The control board of a small flying robot stands on edge beside the robot's spine. This part carries it. Datum: the spine's axis, at mid-height between two blocks.

- Spine: carbon, 1.7 mm square, upright. It conducts, so the board's copper must stay at least 0.5 mm away from it.
- The blocks above and below have their faces 17.1 mm apart, and rest on this part.
- Board: 39 × 16.5 × 0.8 mm, parallel to one side of the spine and centred on the datum. It has two 1.2 mm holes on its upright centre line, 6.7 mm above and below the middle.
- The board comes in from the side, after this part is on the spine, and is then fixed for good.
- Load: the board's 2 g, shaken at 35 Hz.
- 10 a year, as light as can be.

A plain sleeve does three jobs: it spaces the blocks, insulates the spine and locates the board. It is printed in resin, on its back, so that the pegs stand upright.

- **Sleeve:** 3.3 mm square outside and 1.9 mm inside, a 0.7 mm wall. The bore is 0.2 mm over the spine, for glue. The board's back ends up 0.8 mm from the carbon.
- **Length:** 17.1 mm, from block to block, so the stack sets the height without measuring.
- **Pegs:** two, 1 mm across and 13.4 mm apart, in the board's 1.2 mm holes. They fix its place and angle while the glue sets. At 1.1 mm long they pass through the board and stand 0.3 mm proud.
- **Chamfers:** 0.3 mm on the peg tips and at both mouths of the bore, so that board and spine find their way in.

Screws would weigh more and need room on the board.

The part in CadQuery (millimetres):

```python
"""Board saddle. A sleeve on the spine between the robot's lower and upper wing modules, each of which ends in a block; its pegs locate the board."""

import cadquery as cq

MODULE_HEIGHT = 36
UPPER_Z = 53.5
GLUE_PLAY = 0.2  # on the diameter, in printed sockets
LEAD_IN = 0.3
SPINE_SIDE = 1.7  # the square keys everything on it
SPINE_SEAT = SPINE_SIDE + GLUE_PLAY
BLOCK_OVERHANG = 0.2  # past the module's end; the board slides in sideways between two blocks
BOARD_THICKNESS = 0.8
SADDLE_SIDE = 3.3  # keeps the board's copper off the carbon
SADDLE_LENGTH = UPPER_Z - MODULE_HEIGHT - 2 * BLOCK_OVERHANG
PEG_D = 1
PEGS = [(0, -6.7), (0, 6.7)]  # on the board


def mouths(part):
    """The edges of the spine's seat, in a piece's lowest and highest faces."""
    return part.faces("<Z or >Z").wires(cq.selectors.LengthNthSelector(0)).edges()


saddle = (
    cq.Workplane("XY")
    .box(SADDLE_SIDE, SADDLE_SIDE, SADDLE_LENGTH)
    .edges("|Z")
    .fillet(LEAD_IN)
    .cut(cq.Workplane("XY").box(SPINE_SEAT, SPINE_SEAT, 2 * SADDLE_LENGTH))
)
saddle = mouths(saddle).chamfer(LEAD_IN)

pegs = (
    cq.Workplane("YZ")
    .workplane(offset=SADDLE_SIDE / 2)
    .pushPoints(PEGS)
    .circle(PEG_D / 2)
    .extrude(BOARD_THICKNESS + LEAD_IN)
)
saddle = saddle.union(pegs).faces(">X").edges().chamfer(LEAD_IN)

result = saddle
```
